A variable capacitor has two sets of nested cylindrical electrodes in vacuum. This is the outermost one of the fixed set. Heights are from the plate face it sits on.

- It centres on a spigot 83.94 mm across and shares it with six smaller cans stacked inside it. The next one is 138.5 mm outside.
- Facing it inside is a moving electrode, 142.5 mm outside, whose rim comes down to 7.5 mm. The gap between them is 1.5 mm all round, and the overlap 32 mm.
- Around it is a ceramic bore of 154 mm.
- 30 kV peak at test across the gap, so sharp edges are not allowed.
- The field pulls on the wall with about 1.8 kPa. The can also carries its share of 215 A rms.
- Vacuum, with a 450 °C bake.
- 1,000 a year; cheap tooling, since each electrode has its own diameter.

The gap fixes the bore: 142.5 + 2 × 1.5 = 145.5 mm. The overlap fixes the rim at 7.5 + 32 = 39.5 mm above the seat.

The load hardly matters. At 1.8 kPa a 0.5 mm wall sees about 0.3 MPa, so the sheet can be thin and the can is 146.5 mm outside. Oxygen-free copper carries the current and gives off little gas in the bake.

The can is spun from sheet over a plain former, which costs far less than a draw die for one diameter. Spinning asks for a generous corner, so the inside radius is 1.5 mm, three thicknesses. The rim is then rounded to a full 0.25 mm radius to ease the field, and the 84 mm centre hole is bored to fit the spigot with 0.03 mm a side. Electropolishing removes the fine burrs that would start a discharge.

The model, in FreeCAD:

```python
"""Fixed can A."""

import math

import FreeCAD as App
import Part
from FreeCAD import Vector

CANS, CAN_T, CAN_R, CAN_HOLE = 7, 0.5, 1.5, 84
FIRST_CAN_D, GAP, END_GAP = 94, 1.5, 4
OVERLAP = 32
CAN_PITCH, STACK = 2 * (GAP + CAN_T), CANS * CAN_T
CAN_H = STACK + END_GAP + OVERLAP


def spun_cup(bore, depth, wall, radius):
    """A cup of even wall, with the inside of its floor at z = 0."""
    r_in, r_out = bore / 2, bore / 2 + wall
    rim_z = depth - wall / 2
    bend_x = r_in - radius
    outer = (radius + wall) * math.sqrt(0.5)
    inner = radius * math.sqrt(0.5)

    floor_out = Vector(0, 0, -wall)
    bend_out_low = Vector(bend_x, 0, -wall)
    bend_out_high = Vector(r_out, 0, radius)
    rim_out = Vector(r_out, 0, rim_z)
    rim_in = Vector(r_in, 0, rim_z)
    bend_in_high = Vector(r_in, 0, radius)
    bend_in_low = Vector(bend_x, 0, 0)
    floor_in = Vector(0, 0, 0)

    half = [
        Part.LineSegment(floor_out, bend_out_low),
        Part.Arc(bend_out_low, Vector(bend_x + outer, 0, radius - outer), bend_out_high),
        Part.LineSegment(bend_out_high, rim_out),
        Part.Arc(rim_out, Vector(r_in + wall / 2, 0, depth), rim_in),
        Part.LineSegment(rim_in, bend_in_high),
        Part.Arc(bend_in_high, Vector(bend_x + inner, 0, radius - inner), bend_in_low),
        Part.LineSegment(bend_in_low, floor_in),
        Part.LineSegment(floor_in, floor_out),
    ]
    face = Part.Face(Part.Wire([curve.toShape() for curve in half]))
    return face.revolve(Vector(0, 0, 0), Vector(0, 0, 1), 360)


def can_size(n, fixed):
    """Bore and depth of a set's can number n, from 0 at the outside."""
    mean_d = FIRST_CAN_D + CAN_PITCH * (2 * (CANS - 1 - n) + fixed)
    return mean_d - CAN_T, CAN_H - (n + 1) * CAN_T


def make_can(n, fixed):
    """Its rim is fully rounded, to ease the field."""
    bore, depth = can_size(n, fixed)
    cup = spun_cup(bore, depth, CAN_T, CAN_R)
    hole = Part.makeCylinder(CAN_HOLE / 2, 3 * CAN_T, Vector(0, 0, -2 * CAN_T))
    return cup.cut(hole)


result = make_can(0, True)
Part.show(result)
```
